Between a gearmotor and a rover's wheel sits a floating disc that evens out misalignment. This part drives the disc from the gearhead's shaft. Twelve a year.

Datum: gearhead's mounting face, distances along the shaft, mm.

- Shaft: 6 diameter, flats 5 apart from 2.5 to 12.5; across the flats it may vary by 0.06.
- Four screw heads, 4.5 across, on a 10 radius, reach up to 5.5.
- Disc: 25 diameter, from 9.05 to 13.05, free to move 0.55 each way; bore 11.6; two opposite slots, 5 wide, from an 8.2 radius outward, their inner corners rounded to 1.3.
- The disc must also slide 0.3 sideways.
- Next part beyond the disc: flat face at 13.6.
- Housing bore around the shaft: 12 up to 3, then 26; the gearhead's pilot fills it up to 2.
- Torque: 7 N m when the wheel is blocked.
- The part is pushed on by hand, after the gearmotor is screwed into its housing.

The small shaft decides the steel. At 7 N m its two flats, 3.3 mm wide and 10 mm long, press on their edges with roughly 400 MPa. A soft stainless would be crushed, so the hub is turned from quenched and tempered 42CrMo4, then blackened.

The bore is broached 5.08 mm across the flats: the shaft may vary by 0.06 mm, and the hub must still slide on. It spans the full 10 mm of flats, less a short lead-in.

To pass the screw heads and enter the housing's 12 mm hole, the lower end is a neck 11 mm across and 3.5 mm long. The 25 mm flange starts at 6 mm, half a millimetre above them. The 11 mm core carries on through the disc's bore with the 0.3 mm of sideways room.

Two dogs, 4 mm high and 4.96 mm wide, stand on the flange. Each takes 7 / (2 x 0.0105) = 333 N, which bends its root to under 60 MPa. Their inner corners are rounded to 1.3 mm, as the slots' are, and their top edges are chamfered, so the disc finds them by feel.

CAD program (CadQuery, mm):

```python
"""Coupling hub. Its lower end lies on z = 0, which is 2.5 mm above the gearhead's mounting face."""

import cadquery as cq

LEAD_IN = 0.4
SLIP = 0.02
BOUGHT_FLATS_PLAY = 0.08
OUTPUT_D = 6
OUTPUT_FLATS = 5
COUPLING_D, COUPLING_NECK_D, COUPLING_NECK_L, COUPLING_FLANGE_T, DISC_T = 25, 11, 3.5, 2.5, 4
DOG_W, DOG_FROM, DOG_FILLET, DOG_PLAY, DOG_LEAD_IN = 5, 8.5, 1.3, 0.04, 0.3


def flatted(d, across, length):
    """A round bar with two flats, which look along y."""
    return (
        cq.Workplane("XY")
        .circle(d / 2)
        .extrude(length)
        .intersect(cq.Workplane("XY").box(2 * d, across, length, centered=(True, True, False)))
    )


HUB_DOGS = (45, 225)
COUPLING_FACE = COUPLING_NECK_L + COUPLING_FLANGE_T
HUB_L = COUPLING_FACE + DISC_T
BORE_D, BORE_FLATS = OUTPUT_D + SLIP, OUTPUT_FLATS + BOUGHT_FLATS_PLAY

neck = (
    cq.Workplane("XY")
    .circle(COUPLING_NECK_D / 2)
    .extrude(HUB_L)
    .faces("<Z or >Z")
    .edges()
    .chamfer(DOG_LEAD_IN)
)
flange = (
    cq.Workplane("XY", origin=(0, 0, COUPLING_NECK_L))
    .circle(COUPLING_D / 2)
    .extrude(COUPLING_FLANGE_T)
    .faces("<Z")
    .edges()
    .chamfer(DOG_LEAD_IN)
)

# A pair of dogs with their lead-ins
coupling_face = cq.Workplane("XY", origin=(0, 0, COUPLING_FACE))
crown = (
    coupling_face
    .polarArray(DOG_FROM + COUPLING_D / 2, HUB_DOGS[0], 360, len(HUB_DOGS))
    .rect(COUPLING_D, DOG_W - DOG_PLAY)
    .extrude(DISC_T)
    .edges("|Z")
    .fillet(DOG_FILLET)
    .intersect(cq.Workplane("XY", origin=(0, 0, COUPLING_FACE)).circle(COUPLING_D / 2).extrude(DISC_T))
    .faces(">Z")
    .edges()
    .chamfer(DOG_LEAD_IN)
)

# A hole with two flats and a lead-in at the lower end
hub = (
    neck.union(flange)
    .union(crown)
    .faces("<Z")
    .workplane(origin=(0, 0, 0))
    .cskHole(BORE_FLATS - 0.2, BORE_D + LEAD_IN, 90)
    .cut(flatted(BORE_D, BORE_FLATS, HUB_L))
)

result = hub
```
